Inner half of the gearbox on a floor robot's right drive wheel. The gearbox is also the wheel's swinging arm. Positions are (rearward, up) from the axle; heights run outboard from this half's inner face; mm.

- Axle: 4 across, in a bush 8 x 6 at heights 1.8 to 7.8. Tyre's middle at −8.4.
- Fixed gear pins, 2 across: (−27.0, 14.3), heights 0.8 to 12.8; (−21, 0), heights 3.1 to 15.1. Gears reach 12.3 round both pins, 17.2 round the axle.
- Motor on the inner face at (−41, 18): boss 6, two M2 threads 17 apart, on a line 75° from rearward.
- Pivot pin: 3 across, (−42, −5).
- Outer half joins at 9.8.
- Spring eye, 5.6 inside, round (−40, 40.3) at height 9.6; pulls 4.9 N rearward. The same spot works a switch when the wheel hangs.
- Wheel load 9 N, drive torque 0.25 N m; hair and dust.
- 100,000 a year.

One ABS moulding locates the inner end of every shaft, so the gear centres depend mainly on one tool and nobody adjusts them. The outline is a belt drawn round motor and gears, which runs into a barrel of 21 mm radius round the axle. Walls are 2 mm, the floor 1.8 mm.

The bush presses into a 7.92 mm bore and stands on a shoulder. The pins sit in blind bosses, 3.5 and 2.7 mm deep, with chamfered mouths. A lip 1 mm high runs round the joint for the other half to lap over, which keeps hair out. Three outside bosses take its screws.

A finger 3 mm thick rises above the case to work the switch. It carries a 4.6 mm peg for the spring. The pull acts 6.6 mm above the peg's root: 4.9 x 6.6 / 9.3 mm³ = 3.5 MPa. It also twists the finger with 4.9 x 8.1 = 40 N mm, about 3 MPa of shear. Both are low enough for ABS under constant load. A screw hole in the peg's end lets a washer keep the eye on.

The part in CadQuery (millimetres):

```python
"""Right gear case. The origin lies on the axle at the inner face; x runs rearward, y up.

It is drawn as the left case, with outboard along +z, and mirrored at the end: in the result outboard is -z.
"""

import math
import cadquery as cq

SIDES = (1, -1)  # left, right
WALL = 2
THIN = 1.8
DRAFT = 0.6
SMALL_PILOT = 1.7
SMALL_BOSS = 4.6
AXLE_D = 4
BUSH_D, BUSH_L = 8, 6
CASE_X = 102.4
CASE_SEAM = 9.8
CASE_ARM_TOP = 15.6
BARREL_R = 21
CASE_ROOF = CASE_ARM_TOP - THIN
CASE_EARS = [(-29.3, -13.6), (18.6, 13), (-50, 6)]
WHEEL_STAGES = [(10, 48, 0.5), (14, 48, 0.5), (14, 56, 0.6)]  # pinion, wheel, module
WHEEL_LAYERS = [(2.3, 5.3), (5.9, 8.9), (9.5, 13.5)]
WHEEL_MOTOR_AT = (-41, 18)
PIVOT_AT = (-42, -5)
PIVOT_D = 3
PIVOT_BOSS = 3.4
FINGER_AT, FINGER_D, FINGER_ROOT = (-40, 40.3), 5, ((-41, 28.3), 3.6)
SPRING_X = 112
SHIFT = 0.35
PIN_D, PIN_L, PIN_FLOOR, PIN_BOSS = 2, 12, 0.8, (4, 2)  # the boss that holds the first pin upright reaches into its gear
PRESS = 0.08
SEAT = 0.04
RUN = 0.14
WHEEL_MOTOR = (24.4, 30.8, 6, 1.5, 17, 2, 2, 8)


def polar(r, angle, about=(0, 0)):
    return about[0] + r * math.cos(math.radians(angle)), about[1] + r * math.sin(math.radians(angle))


def bearing(a, b):
    return math.degrees(math.atan2(b[1] - a[1], b[0] - a[0]))


def centres(stage):
    return (stage[0] + stage[1]) * stage[2] / 2


def lean(height):
    """How far a drafted face moves over that height."""
    return height * math.tan(math.radians(DRAFT))


def elbow(a, b, from_a, from_b):
    """The point at those distances from a and b, to the right of the line from a to b."""
    d = math.dist(a, b)
    return polar(from_a, bearing(a, b) - math.degrees(math.acos((from_a**2 + d**2 - from_b**2) / (2 * from_a * d))), a)


SECOND_AT = (-centres(WHEEL_STAGES[2]), 0)
FIRST_AT = elbow(SECOND_AT, WHEEL_MOTOR_AT, centres(WHEEL_STAGES[1]), centres(WHEEL_STAGES[0]))
EAR_D = 5.2
PEG_TOP = SPRING_X - CASE_X + 4
SECOND_PIN_TOP = CASE_ROOF + 1.3
WHEEL_SCREW_ANGLE = bearing(WHEEL_MOTOR_AT, FIRST_AT) + 90


def belt(*circles, grow=0):
    """The outline drawn taut round circles (centre, radius), given anticlockwise."""
    circles = [(c, r + grow) for c, r in circles]
    runs = list(zip(circles, circles[1:] + circles[:1]))
    normals = [bearing(a, b) - math.degrees(math.acos((ra - rb) / math.dist(a, b))) for (a, ra), (b, rb) in runs]
    first, first_r = circles[0]
    outline = cq.Workplane("XY").moveTo(*polar(first_r, normals[-1], first))
    for k, ((a, ra), (b, rb)) in enumerate(runs):
        sweep = (normals[k] - normals[k - 1]) % 360
        outline = outline.threePointArc(polar(ra, normals[k - 1] + sweep / 2, a), polar(ra, normals[k], a))
        if k < len(runs) - 1:
            outline = outline.lineTo(*polar(rb, normals[k], b))
    return outline.close()


def drafted(outline, z0, z1, draft=DRAFT):
    """The outline extruded from z0 to z1; it narrows toward z1."""
    body = outline.extrude(abs(z1 - z0), taper=draft)
    if z1 < z0:
        body = body.mirror("XY")
    return body.translate((0, 0, z0))


def pegs(places, d, z0, z1, draft=DRAFT):
    """Round posts of diameter d at z0 that narrow toward z1."""
    high, tip = abs(z1 - z0), d / 2 - abs(z1 - z0) * math.tan(math.radians(draft))
    peg = cq.Solid.makeCone(d / 2, tip, high) if draft else cq.Solid.makeCylinder(d / 2, high)
    planes = [cq.Plane((x, y, z0), (0.6, 0.8, 0), (0, 0, z1 - z0)) for x, y in places]
    return cq.Workplane("XY").newObject([peg.moved(cq.Location(p)) for p in planes])


def pilots(places, d, z0, z1):
    """Cored holes for tapping screws; they have that size 4 mm in."""
    return pegs(places, d + lean(8), z0, z1)


def lead_ins(places, d, z, way, size=0.3):
    """Chamfers the mouths of holes that run from z along way."""
    return pegs(places, d + 2 * size, z, z + way * (size + 0.1), 45)


def tip_radius(teeth, module, shift):
    return module * (teeth / 2 + shift + (0.9 if shift > 0 else 1))


def arm_outline(grow=0):
    """The gear case round motor and cluster gears; it runs into the barrel round the axle."""
    r = tip_radius(*WHEEL_STAGES[0][1:], -SHIFT) + 2.6
    return belt((SECOND_AT, r), (FIRST_AT, r), (WHEEL_MOTOR_AT, 13.4), grow=grow)


def gear_chamber(grow, z0, z1, draft=1):
    return drafted(arm_outline(grow), z0, z1, draft).union(pegs([(0, 0)], 2 * (BARREL_R + grow), z0, z1, draft))


def pivot_web():
    return belt((PIVOT_AT, PIVOT_BOSS), (polar(4.5, 48, PIVOT_AT), 3))


def finger_outline():
    return belt((FINGER_AT, FINGER_D / 2), FINGER_ROOT)


def make_left_gear_case():
    screws = [polar(side * WHEEL_MOTOR[4] / 2, WHEEL_SCREW_ANGLE, WHEEL_MOTOR_AT) for side in SIDES]
    first_seat, second_seat = WHEEL_LAYERS[0][0] + PIN_BOSS[1], WHEEL_LAYERS[1][0] - 0.1
    case = (
        gear_chamber(0, CASE_SEAM, 0)
        .union(pegs(CASE_EARS, EAR_D, CASE_SEAM, CASE_SEAM - 3))
        .union(pegs(CASE_EARS, EAR_D - 0.6, CASE_SEAM - 3, 0))
        .union(drafted(pivot_web(), CASE_SEAM, 0))
        .union(drafted(finger_outline(), 3, 0, 0))  # presses the lift switch
        .union(pegs([FINGER_AT], SMALL_BOSS, 3, PEG_TOP))  # the spring hooks on here
        .union(gear_chamber(-1, CASE_SEAM, CASE_SEAM + 1, 0))  # the cover laps over this
        .cut(gear_chamber(-WALL, CASE_SEAM + 1, THIN))
    )
    # Seats for bush, pins and motor
    case = (
        case.union(pegs([(0, 0)], BUSH_D + 3.6, THIN, THIN + BUSH_L))
        .union(pegs([FIRST_AT], 5, THIN, WHEEL_LAYERS[0][0] - 0.1))
        .union(pegs([FIRST_AT], PIN_BOSS[0], THIN, first_seat))
        .union(pegs([SECOND_AT], 5, THIN, second_seat))
        .cut(pegs([(0, 0)], AXLE_D + 1, 0, THIN, 0))  # the bush stands on this shoulder
        .cut(pegs([(0, 0)], BUSH_D - PRESS, THIN, THIN + 2.8, 0))
        .cut(pegs([(0, 0)], BUSH_D - PRESS + lean(2 * (BUSH_L - 2.8)), THIN + BUSH_L, THIN + 2.8))
        .cut(lead_ins([(0, 0)], BUSH_D, THIN + BUSH_L, -1))
    )
    for place, seat, floor in ((FIRST_AT, first_seat, PIN_FLOOR), (SECOND_AT, second_seat, SECOND_PIN_TOP - PIN_L)):
        case = case.cut(pegs([place], PIN_D + SEAT, seat, floor, 0)).cut(lead_ins([place], PIN_D + SEAT, seat, -1))
    return (
        case.cut(pegs([WHEEL_MOTOR_AT], WHEEL_MOTOR[2] + 0.1, 0, THIN, 0))
        .cut(pegs(screws, 2.2, 0, THIN, 0))
        .cut(pegs([PIVOT_AT], PIVOT_D + RUN + lean(2 * CASE_SEAM), CASE_SEAM, 0))
        .cut(lead_ins([PIVOT_AT], PIVOT_D + 2 * RUN, CASE_SEAM, -1))
        .cut(pilots(CASE_EARS, SMALL_PILOT, CASE_SEAM, 1.5))
        .cut(pilots([FINGER_AT], SMALL_PILOT, PEG_TOP, 2))
    )


result = make_left_gear_case().mirror("XY")
```
